Dirty water rises in a duct on the outside of a round filter canister. The duct is open at the top and needs a closure.

Datum: canister axis and the duct's top face; x outward, z up.

- Duct: at its top face, outside x to 195.9, y ±66.9, corner radius 9.9. It narrows downward by 0.8° a side, to x 194, y ±65, radius 8 at its foot, 133 mm below.
- Screw bosses for 3.5 mm screws at x 163 and 189, y ±73.5.
- The canister's wall, radius 155 to 158, rises to z 15. Beside the duct it has a gap across y ±69, from z 0 up.
- A foam ring in the lid, radius 154.3 to 158.8, presses on the rim at z 15 and must find an unbroken surface across the gap.
- A carrying wire of 4 mm lies at radius 166, its underside at z 11.
- Suction: up to 0.1 bar.
- Inside the robot, wet, no sun.
- 4,000 a year.

The closure has two jobs: roof the duct and complete the canister's rim. One moulding does both, so the lid's seal crosses only two narrow joints, at the ends of the gap. ABS is enough, since no sun reaches it.

A hood with 2.5 mm walls covers the duct. Next to the canister its top stands at z 15, level with the rim, and forms a land from radius 155 to 160.6 for the foam ring.

Outside that land the roof steps down to z 10.4 and slopes away, which lets the carrying wire lie over it.

The hood is narrower than the gap in the wall. Wings on both sides fill the rest and lap the wall beyond, so dirty water finds no straight way past. Their room to the wall is 0.25 mm, at the ends of the gap and under the laps. A close fit of 0.05 mm is too small between two mouldings: a spread of only 0.1% in shrinkage changes the 138 mm width by 0.14 mm, and both ends together would leave 0.1 mm, so some caps would jam. With 0.25 mm they leave 0.5 mm, and the soft foam ring still bridges each joint.

At 0.1 bar the roof carries about 54 N. Even as a plain cantilever from its outer wall it would see only about 7 MPa. Four tabs, 2.5 mm thick with 3.9 mm holes, take the screws.

The part in build123d (millimetres):

```python
"""Duct cap. Heights are the robot's: the duct's top face, z 0 in the brief, lies at z 276 here."""

import math
from build123d import *

DRAFT = 1
SHUT_OFF = 3.2  # degrees off the pull, where a mould's steel shuts on steel
SMALL_CLEAR = 3.9
SEAT_Z = 143
CAN_R = (156.6, 158)
CAN_TOP = 291
WINDOW_Y, WING_Y = 69, 83
WING_ROOM = 0.25  # to the canister's wall, for the spread in both mouldings' shrinkage
DUCT = (130, 194, -65, 65, 8)
DUCT_TOP = 276
CAP_SCREWS = [(x, y) for x in (163, 189) for y in (-73.5, 73.5)]
TOP = Plane.XY
SIDE = Plane.XZ
CUT = Mode.SUBTRACT


def rect(u0, u1, v0, v1, r=0):
    return [(u0, v0, r), (u1, v0, r), (u1, v1, r), (u0, v1, r)]


def centred(at, w, h, r=0):
    return rect(at[0] - w / 2, at[0] + w / 2, at[1] - h / 2, at[1] + h / 2, r)


def both_v(half):
    return half + [(p[0], -p[1], *p[2:]) for p in half[::-1]]


def corners(outline):
    """Each corner with its radius and the directions in which the outline comes and goes."""
    points = [Vector(p[0], p[1]) for p in outline]
    for k, p in enumerate(points):
        yield p, (*outline[k], 0)[2], (p - points[k - 1]).normalized(), (points[(k + 1) % len(points)] - p).normalized()


def grown(outline, by):
    hand = math.copysign(1, sum(a[0] * b[1] - a[1] * b[0] for a, b in zip(outline, outline[1:] + outline[:1])))
    out = []
    for p, r, come, go in corners(outline):
        q = p + Vector(come.Y + go.Y, -come.X - go.X) * (hand * by / (1 + come.dot(go)))
        out.append((q.X, q.Y, r and max(r + by * math.copysign(1, hand * come.cross(go).Z), 0.2)))
    return out


def sketch(outline, h=0, on=TOP):
    ends, edges = [], []
    for p, r, come, go in corners(outline):
        half = math.acos(max(min(come.dot(go), 1), -1)) / 2
        ends.append((p - come * r * math.tan(half), p + (go - come).normalized() * r * (1 / math.cos(half) - 1) if r else None, p + go * r * math.tan(half)))
    for (a, middle, b), after in zip(ends, ends[1:] + ends[:1]):
        if middle is not None:
            edges.append(Edge.make_three_point_arc(a, middle, b))
        if (after[0] - b).length > 1e-6:
            edges.append(Edge.make_line(b, after[0]))
    return on.offset(h) * Face(Wire(edges))


def lean(depth, draft=DRAFT):
    return abs(depth) * math.tan(math.radians(draft))


def prism(outline, h0, h1, draft=0, on=TOP):
    """The outline at h0, carried to h1 and narrowing by the draft angle."""
    if not draft:
        return Solid.extrude(sketch(outline, h0, on), on.z_dir * (h1 - h0))
    return stack([(outline, h0), (grown(outline, -lean(h1 - h0, draft)), h1)], on)


def stack(levels, on=TOP, ruled=True):
    return Solid.make_loft([sketch(outline, h, on).outer_wire() for outline, h in levels], ruled)


def turned(profile, at=(0, 0), on=TOP):
    """A profile of (radius, height) revolved about the plane's normal."""
    return on * (Pos(*at) * Solid.revolve(sketch(profile, 0, SIDE), 360, Axis.Z))


def peg(at, d, h0, h1, draft=0, on=TOP):
    return turned([(0, h0), (d / 2, h0), (d / 2 - lean(h1 - h0, draft), h1), (0, h1)], at, on)


def can_cone(grow=0.0, z0=SEAT_Z):
    return turned([(0, z0), (CAN_R[0] + grow, z0), (CAN_R[1] + grow, CAN_TOP), (0, CAN_TOP)])


def cap_roof(wall=0.0):
    return turned([(0, 270), (215, 270), (215, 280 - wall), (164, 286.4 - wall), (161 - wall, 286.4 - wall), (160.6 - wall, CAN_TOP - wall), (0, CAN_TOP - wall)])


def duct_hood(wall=0.0):
    return prism(grown(rect(120, *DUCT[1:]), 1.9 - wall), DUCT_TOP, CAN_TOP + 1, 1) & cap_roof(wall)


def cap_wings():
    """They fill the ends of the canister's window, and lap its wall beyond."""
    wings = prism(both_v([(120, WING_Y), (137, WING_Y), (150, DUCT[3])]), DUCT_TOP, CAN_TOP + 1, 1) & cap_roof()
    return wings.cut(can_cone(WING_ROOM).cut(prism(rect(100, 170, WING_ROOM - WINDOW_Y, WINDOW_Y - WING_ROOM), DUCT_TOP, CAN_TOP, -0.55)))


def cap_mouth():
    return peg((0, 0), 2 * CAN_R[1] - 4, 270, 300, SHUT_OFF)


with BuildPart() as cap:
    add([duct_hood(), cap_wings()])
    add([prism(centred((x, y * 0.96), 9, 15, 4), DUCT_TOP, DUCT_TOP + 2.5) for x, y in CAP_SCREWS])
    add([duct_hood(2.5), cap_mouth()], mode=CUT)
    add([peg(at, SMALL_CLEAR, DUCT_TOP, DUCT_TOP + 3) for at in CAP_SCREWS], mode=CUT)

result = cap.part
```
